A beach seat rides above a deck while its wheels run in rails below, and one of these on each side joins the two through a 17 mm slot. Take y seaward and z up from the seat's rear cross tube. Two 20 mm cross tubes meet it at y = 0 and 445, z = 0. M10 axle screws hold wheels at y = -40 and 560, z = -100, and hold-down rollers at y = 16 and 504, z = -66. Track ties lie below z = -138. Each end meets a 25 mm rubber buffer at z = -106. A scraper shoreward of the rear wheel has screws that a key must reach through the plate, near y = -150, z = -107. The left plate carries a magnet on an M4 screw at (-184, -70), the right one a rope lug at y = 139 to 271, z = -100, pulled with 750 N. One side may bear 1,200 N, even out on the footrest at y = 850, in sea water. 80 a year.

The slot leaves room only for something thin, so this is a flat plate: 5 mm of 316, laser cut, with 6 mm corners. That leaves 12 mm of the slot for play and sand.

A long lower band, 845 mm from y = -195 to 650 and 79 mm high, holds all four axles and ends in front of the buffers. Between the cross tubes it rises to z = -4. Round notches there seat the tubes about 6 mm deep, which sets their height and spacing before welding.

Strength is no issue in its own plane. The hardest case is 1,200 N on the footrest, ahead of the wheels. The rear roller then holds the seat down, and the front wheel bears 1,200 × 834 / 544 = 1,840 N. At the front tube, 115 mm behind that wheel, 212 N m over a 113 mm deep section gives about 20 MPa.

The axle holes are 10.2 mm. A window of 54 × 21 mm behind the rear wheel lets the key through to the scraper. Both plates get the magnet's hole, so one part serves left and right.

The part in build123d (millimetres):

```python
"""Wheel plate. Reaches down through the slot; the two lower cross tubes lie in its notches."""

from build123d import *

CUT = Mode.SUBTRACT
THIN_D = 20
RAIL_T = 3
RAIL_Z0 = 30
RAIL_H = 100
RAIL_TOP = RAIL_Z0 + RAIL_H
RUN_Z = RAIL_Z0 + RAIL_T
CHAIR = Vector(0, 1190, 168)
CROSS_SPAN = 445
BLADE_T = 5
BLADE_Y = (-195, 650)
BLADE_Z = (-123, -44)
WHEEL_D = 70
WHEEL_Y = (-40, 560)
ROLLER_D, ROLLER_IN, ROLLER_GAP = 36, 56, 7  # the gap passes a fully bent joint with 3 mm of grit under a wheel
ROLLER_Y = (WHEEL_Y[0] + ROLLER_IN, WHEEL_Y[1] - ROLLER_IN)
SCRAPER_WINDOW = (-176, -122, -117, -96)  # in the wheel plate: with the slats off, a key reaches the rear scraper's screws through it
WHEEL_Z, ROLLER_Z = RUN_Z + WHEEL_D / 2 - CHAIR.Z, RAIL_TOP - RAIL_T - ROLLER_GAP - ROLLER_D / 2 - CHAIR.Z
MAGNET_AT = (BLADE_Y[0] + 11, -70)


def window(u0, u1, v0, v1, r=0, mode=Mode.ADD):
    """A rectangle in a sketch, by its sides."""
    with Locations(((u0 + u1) / 2, (v0 + v1) / 2)):
        if r:
            RectangleRounded(abs(u1 - u0), abs(v1 - v0), r, mode=mode)
        else:
            Rectangle(abs(u1 - u0), abs(v1 - v0), mode=mode)


def holes(points, d):
    """Round holes in a sketch."""
    with Locations(*points):
        Circle(d / 2, mode=CUT)


AXLES = [(y, WHEEL_Z) for y in WHEEL_Y] + [(y, ROLLER_Z) for y in ROLLER_Y]

(y0, y1), (z0, z1) = BLADE_Y, BLADE_Z
with BuildPart() as plate:
    with BuildSketch(Plane.YZ) as outline:
        with BuildLine():
            Polyline((y0, z0), (y1, z0), (y1, z1), (CROSS_SPAN + 75, z1), (CROSS_SPAN + 25, -4), (-25, -4), (-55, z1), (y0, z1), close=True)
        make_face()
        fillet(outline.vertices(), 6)
        holes([(0, 0), (CROSS_SPAN, 0)], THIN_D + 0.1)
        holes(AXLES, 10.2)
        holes([MAGNET_AT], 4)
        window(*SCRAPER_WINDOW, 5, CUT)
    extrude(amount=BLADE_T / 2, both=True)

result = plate.part
```
